A rover's folded arm lies along the front of its deck. The deck's skin is only 0.3 mm thick and needs a base there for the arm's foot and cable post. Datum: body centre, x forward, mm.

- Free deck: x from 135 to the front edge at 388. Solar cells, 1.4 high, start 48.5 either side of the centreline; the arm and its cable must not catch their edges.
- The arm swings down through a notch from x = 364 forward, y from -15 to 17.
- Arm foot: x 340 to 386, y -30 to -14. M4 screws from below at (348, -22) and (378, -22).
- Cable post: a 12 mm spigot at (374, 32).
- The shoulder drive's peak is 8 N m.
- One needed.

The shoulder's 8 N m acts on two screws 30 mm apart, about 270 N of pull and push. Straight on a 0.3 mm skin, the foot's edges would dent it. A 1.5 mm sheet of 5052-H32, bonded to the skin, spreads that load.

Its floor runs from x = 137 to 386 and is 90 mm wide, just short of the deck's edge. It has the same notch as the deck, so the upper arm passes both.

Two lips, 11 mm high, are folded up along the sides from x = 180 to 352, where the folded arm lies. Their outer faces are 96 mm apart, 0.5 mm short of the cells on each side, so a swaying cable meets the lip before it can lift a cell's edge.

The post's hole is 12.2 mm and the screw holes are 4.5 mm. One laser-cut blank with two folds needs no tooling.

The part in OpenSCAD (millimetres):

```openscad
// Arm tray.

$fn = 96;
eps = 0.01;

CLEAR_M4 = 4.5;  // ISO 273 medium
DECK_TIP = [416, 329];
SHOULDER = [372, -30, 630];
JOINT_W = 16;
ARM_NOTCH = [364, -15, 17];  // the upper arm swings down through the deck's edge
TRAY = [137, 386, 48];
TRAY_T = 1.5;
TRAY_LIP = [180, 352, 11];
CABLE_POST = [374, 32];
SHOULDER_SCREWS = [-24, 6];
ARM_HOLES = [
    for (x = SHOULDER_SCREWS) [SHOULDER[0] + x, SHOULDER[1] + JOINT_W / 2, CLEAR_M4],
    [CABLE_POST[0], CABLE_POST[1], 12.2]
];

start = TRAY[0];
end = TRAY[1];
half = TRAY[2];
lip_from = TRAY_LIP[0];
lip_to = TRAY_LIP[1];
lip = TRAY_LIP[2];
flat = half - 2 * TRAY_T;

// Rectangle with round corners, its low corner at the origin.
module rounded_rectangle(size, r) {
    translate([r, r])
        offset(r = r)
            square([size[0] - 2 * r, size[1] - 2 * r]);
}

// Round holes [x, y, diameter].
module holes(list) {
    for (h = list)
        translate([h[0], h[1]])
            circle(d = h[2]);
}

module arm_notch() {
    translate([ARM_NOTCH[0], ARM_NOTCH[1]])
        rounded_rectangle([DECK_TIP[0] - ARM_NOTCH[0], ARM_NOTCH[2] - ARM_NOTCH[1]], 3);
}

module floor_plate() {
    linear_extrude(height = TRAY_T)
        difference() {
            translate([start, -flat])
                square([end - start, 2 * flat]);
            arm_notch();
            holes(ARM_HOLES);
        }
}

// Both upturned lips, running into the floor by eps.
module lips() {
    translate([lip_from, 0, 0])
        rotate([90, 0, 90])
            linear_extrude(height = lip_to - lip_from)
                difference() {
                    translate([-half, 0])
                        rounded_rectangle([2 * half, 2 * lip], 2 * TRAY_T);
                    translate([-(half - TRAY_T), TRAY_T])
                        rounded_rectangle([2 * (half - TRAY_T), 2 * (lip - TRAY_T)], TRAY_T);
                    translate([-2 * half, lip])
                        square([4 * half, 2 * lip]);
                    square([2 * (flat - eps), 4 * lip], center = true);
                }
}

union() {
    floor_plate();
    lips();
}
```
